Needed 200,000 times a year, this cover closes the gear room of a micro servo, mounts it in a 13.8 x 6.5 mm frame cut-out with two M1.4 screws 17.1 mm apart, and bears the output. From the centre of its seam with the 13.5 x 6.2 mm case below, the output's 3.07 mm journal stands at x = -3.4, with its wheel's top at 4.36 and a 30° wide lug of 2.2 mm radius up to 4.86, to be stopped 100° either side of pointing to -x; a gear's 0.90 mm journal stands at x = -0.44 from 4.40 to 4.95, two posts rise 0.7 in the corners (-6.18, -2.53) and (6.18, 2.53), and 0.8 mm screws come from above at (-5.9, 2.05) and from below, up to 3.8, at (5.9, -2.05). The output is pushed toward the case with 15 N and turns with 9.8 mN m, in dry or damp air. The lid is conditioned in room air before assembly, and its sizes hold for that state.

The lid is mount, bearing and end stop at once. PA6 suits thin ears and a screw that forms its own thread; injection moulding with a straight pull gives all the features without a slide.

The ears are 0.7 mm thick and as wide as the case. The one nearer the output takes 70% of 15 N: 10.5 N x 1.7 mm / 0.51 mm³ = 35 MPa, below the 45 MPa or so at which conditioned nylon yields. Small blends ease their roots.

Under the roof, a bridge does three jobs. Its lower face, at 4.48, takes the output's pull with 0.12 mm of float. A 0.92 mm blind seat steadies the gear's journal. Its two slanted sides stop the lug at 100°, over 0.38 mm of height.

The output runs in a 3.1 mm bore, 1.07 mm long on the bridge's side and 0.55 mm elsewhere. The lower screw bites in a 0.65 mm pilot hole, and the upper one's head gets a levelled seat on the sloping facet.

CAD program (CadQuery, mm):

```python
"""Lid."""

import math
import cadquery as cq

CASE_L, CASE_W, CASE_H = 13.5, 6.2, 16.0
BOTTOM_H, MIDDLE_H, BOSS_H = 4.0, 6.2, 0.2
CORNER_R = 0.45
WALL = 0.55
ROOF = 0.6
INNER_R = 0.25
DRAFT = 0.6
UPPER_SEAM = BOTTOM_H + MIDDLE_H
LID_TOP = CASE_H - BOSS_H
LID_H = LID_TOP - UPPER_SEAM
ROOM_L, ROOM_W = CASE_L - 2 * WALL, CASE_W - 2 * WALL
OUTPUT_X = -3.4
CENTRES = 2.96
PIN_X = OUTPUT_X + CENTRES
EAR_SPAN, EAR_STRAIGHT, EAR_T = 19.9, 17.6, 0.7
EAR_EDGE_R, EAR_CORNER_R, EAR_ROOT_R = 0.12, 0.4, 0.15
EAR_PITCH, EAR_HOLE = 17.1, 1.6  # clearance for M1.4 mounting screws
LID_END_DRAFT = 2.0
SHOULDER_LOW, SHOULDER_R = 4.05, 0.2
CROWN_W, CROWN_STEP, CROWN_R = 5.75, 0.25, 0.08
NOSE_X, NOSE_DROP = -5.85, 0.7  # the facet at the output's end
TAIL_X, TAIL_DROP = 5.95, 1.5  # the facet at the motor's end
FACET_R = 0.35
GROOVE_X, GROOVE_W = -0.2, 0.4
BOSS_X, BOSS_D = 2.15, 1.75
COLLAR_D, COLLAR_DEPTH = 3.4, 0.05
SEAT_D, SEAT_H, SEAT_WALL = 0.92, 0.55, 0.55  # bearing of the third gear's journal
SCREW_X, SCREW_Y = 5.9, 2.05
SCREW_L = 14.0
SCREW_PITCH = 0.25
HEAD_SEAT_D, HEAD_SEAT_H = 1.32, 1.0  # levels the facet under the upper head
SCREW_CLEAR, PILOT_D, PILOT_SPARE = 0.85, 0.65, 0.55
COLUMN_R, THREAD_BOSS_R = 0.7, 0.8  # where a screw passes, and where it forms its thread
TOP_SCREW, BOTTOM_SCREW = (-SCREW_X, SCREW_Y), (SCREW_X, -SCREW_Y)
WHEEL_T, THIRD_WHEEL_T, OUTPUT_T, WHEEL_GAP = 0.65, 1.05, 2.18, 0.15
END_FLOAT = 0.08
LEAD_IN = 0.08
LID_BORE = 3.1
TRAVEL, OVERTRAVEL = 90, 10  # the controller's range to each side of the centre, and what is left before each stop
STOP = TRAVEL + OVERTRAVEL
OUTPUT_FLOAT = 0.12  # under the lid's thrust face
LUG_ANGLE = 30
WASHER_T = 0.1
WASHER_FLOAT = 0.08
DECK_SINK = 0.75
THRUST_H = 0.1
DECK_TOP = UPPER_SEAM - DECK_SINK
FIRST_Z = DECK_TOP + THRUST_H
SECOND_Z = FIRST_Z + WHEEL_T + WHEEL_GAP
THIRD_Z = SECOND_Z + WHEEL_T + WHEEL_GAP
WASHER_Z = THIRD_Z + THIRD_WHEEL_T
OUTPUT_Z = WASHER_Z + WASHER_T + WASHER_FLOAT
TRAIN_TOP = OUTPUT_Z + OUTPUT_T + OUTPUT_FLOAT - END_FLOAT


def polar(radius, degrees):
    return radius * math.cos(math.radians(degrees)), radius * math.sin(math.radians(degrees))


def lean(height, degrees=DRAFT):
    """How far a drafted wall leans in over its height."""
    return height * math.tan(math.radians(degrees))


def room_outline():
    """The inside of the case at the lid's seam, with a screw column in two opposite corners; that of the lower screw, which forms its thread here, is stouter."""
    x, y = ROOM_L / 2, ROOM_W / 2
    column = (TOP_SCREW[0] + COLUMN_R, TOP_SCREW[1] - COLUMN_R)
    boss = (BOTTOM_SCREW[0] - THREAD_BOSS_R, BOTTOM_SCREW[1] + THREAD_BOSS_R)
    return (
        cq.Sketch()
        .polygon([(-x, -y), (boss[0], -y), boss, (x, boss[1]), (x, y), (column[0], y), column, (-x, column[1]), (-x, -y)])
        .vertices("<XY or >XY").fillet(INNER_R).reset()
        .vertices(cq.selectors.NearestToPointSelector((*column, 0))).fillet(COLUMN_R).reset()
        .vertices(cq.selectors.NearestToPointSelector((*boss, 0))).fillet(THREAD_BOSS_R).reset()
    )


def lid_tier(profile, width, edge_r):
    """One tier of the lid: its side profile across the width, with drafted sides and rounded edges."""
    return (
        cq.Workplane("XZ").polyline(profile).close().extrude(CASE_W, both=True)
        .edges("|Y").edges("not <Z").fillet(FACET_R)
        .intersect(lid_section(width).extrude(EAR_SPAN, both=True))
        .faces("<Y or >Y").edges("not <Z").fillet(edge_r)
    )


def lid_section(width):
    height = LID_H + BOSS_H
    top = width / 2 - lean(height)
    return cq.Workplane("YZ").polyline([(-width / 2, 0), (width / 2, 0), (top, height), (-top, height)]).close()


def end(z):
    return CASE_L / 2 - lean(z, LID_END_DRAFT)


shoulder, thrust, ceiling = LID_H - CROWN_STEP, TRAIN_TOP + END_FLOAT - UPPER_SEAM, LID_H - ROOF
tail_foot = (end(LID_H - TAIL_DROP), LID_H - TAIL_DROP)
tail_step = (TAIL_X + (tail_foot[0] - TAIL_X) * CROWN_STEP / TAIL_DROP, shoulder)
nose_foot = (-end(LID_H - NOSE_DROP), LID_H - NOSE_DROP)
seam = [(-CASE_L / 2, 0), (CASE_L / 2, 0)]
body = lid_tier([*seam, tail_foot, tail_step, (GROOVE_X + GROOVE_W / 2, shoulder), (-end(SHOULDER_LOW), SHOULDER_LOW)], CASE_W, SHOULDER_R)
crown = lid_tier([*seam, tail_foot, (TAIL_X, LID_H), (NOSE_X, LID_H), nose_foot], CROWN_W, CROWN_R)

# Two ears with arched tips
plan = (
    cq.Sketch()
    .arc((EAR_STRAIGHT / 2, -CASE_W / 2), (EAR_SPAN / 2, 0), (EAR_STRAIGHT / 2, CASE_W / 2))
    .segment((-EAR_STRAIGHT / 2, CASE_W / 2))
    .arc((-EAR_SPAN / 2, 0), (-EAR_STRAIGHT / 2, -CASE_W / 2))
    .close()
    .assemble()
    .vertices()
    .fillet(EAR_CORNER_R)
    .reset()
)
lid = (
    cq.Workplane().placeSketch(plan).extrude(EAR_T, taper=DRAFT)
    .faces(">Z").edges().fillet(EAR_EDGE_R)
    .faces(">Z").workplane(origin=(0, 0, 0)).rarray(EAR_PITCH, 1, 2, 1).hole(EAR_HOLE)
)

# Faceted hood
lid = lid.union(body).union(crown)

# Blends at the roots of the ears
for s in (-1, 1):
    root = (s * (end(EAR_T) + EAR_ROOT_R), EAR_T + EAR_ROOT_R)
    blend_w = CASE_W / 2 - CORNER_R / 2
    blend = (
        cq.Workplane("XZ").moveTo(s * end(EAR_T), EAR_T)
        .rect(2 * EAR_ROOT_R - LEAD_IN / 2, 2 * EAR_ROOT_R - LEAD_IN / 2)
        .extrude(blend_w, both=True)
        .cut(cq.Workplane("XZ").moveTo(*root).circle(EAR_ROOT_R).extrude(CASE_W, both=True))
    )
    lid = lid.union(blend)

# Cross groove and boss
lid = lid.cut(
    cq.Workplane(origin=(GROOVE_X, 0, shoulder)).box(GROOVE_W, CASE_W, 2 * CROWN_STEP, centered=(True, True, False))
).union(
    cq.Workplane(origin=(BOSS_X, 0, LID_H)).circle(BOSS_D / 2).extrude(BOSS_H)
)

# Gear room
room_side = (
    cq.Workplane("XZ")
    .polyline([(-ROOM_L / 2, 0), (ROOM_L / 2, 0), (tail_foot[0] - WALL, tail_foot[1]), (TAIL_X - WALL / 2, ceiling),
               (NOSE_X + WALL / 2, ceiling), (nose_foot[0] + WALL, nose_foot[1] - WALL / 2)])
    .close()
    .extrude(CASE_W, both=True)
)
room = cq.Workplane().placeSketch(room_outline()).extrude(ceiling, taper=DRAFT).intersect(room_side)
lid = lid.cut(room)

# Bridge under the roof: thrust face, bearing of the third gear, and the two stop shoulders
stop_x, stop_y = polar(ROOM_W / 2 + WALL / 2, 180 - STOP - LUG_ANGLE / 2)
bridge_end = PIN_X + SEAT_D / 2 + SEAT_WALL
bridge = (
    cq.Workplane(origin=(0, 0, thrust))
    .polyline([(OUTPUT_X, 0), (OUTPUT_X + stop_x, -stop_y), (bridge_end, -stop_y), (bridge_end, stop_y), (OUTPUT_X + stop_x, stop_y)])
    .close()
    .extrude(ceiling - thrust)
)
seat = (
    cq.Workplane("XZ", origin=(PIN_X, 0, thrust))
    .polyline([(0, 0), (SEAT_D / 2 + LEAD_IN, 0), (SEAT_D / 2, LEAD_IN), (SEAT_D / 2, SEAT_H), (0, SEAT_H)])
    .close()
    .revolve(360, (0, 0), (0, 1))
)
lid = lid.union(bridge).cut(seat)

# Plain bearing of the output
lid = lid.copyWorkplane(cq.Workplane(origin=(OUTPUT_X, 0, LID_H))).cboreHole(LID_BORE, COLLAR_D, COLLAR_DEPTH, LID_H - thrust)

# Seat and way of the upper screw; pilot hole of the lower one
lid = lid.union(cq.Workplane(origin=(*TOP_SCREW, LID_H)).circle(HEAD_SEAT_D / 2).extrude(-HEAD_SEAT_H))
lid = lid.copyWorkplane(cq.Workplane(origin=(*TOP_SCREW, LID_H))).hole(SCREW_CLEAR)
pilot_h = SCREW_L + PILOT_SPARE - UPPER_SEAM
pilot = (
    cq.Workplane("XZ", origin=(*BOTTOM_SCREW, 0))
    .polyline([(0, 0), (SCREW_CLEAR / 2, 0), (PILOT_D / 2, SCREW_PITCH), (PILOT_D / 2, pilot_h), (0, pilot_h)])
    .close()
    .revolve(360, (0, 0), (0, 1))
)
lid = lid.cut(pilot)

result = lid
```
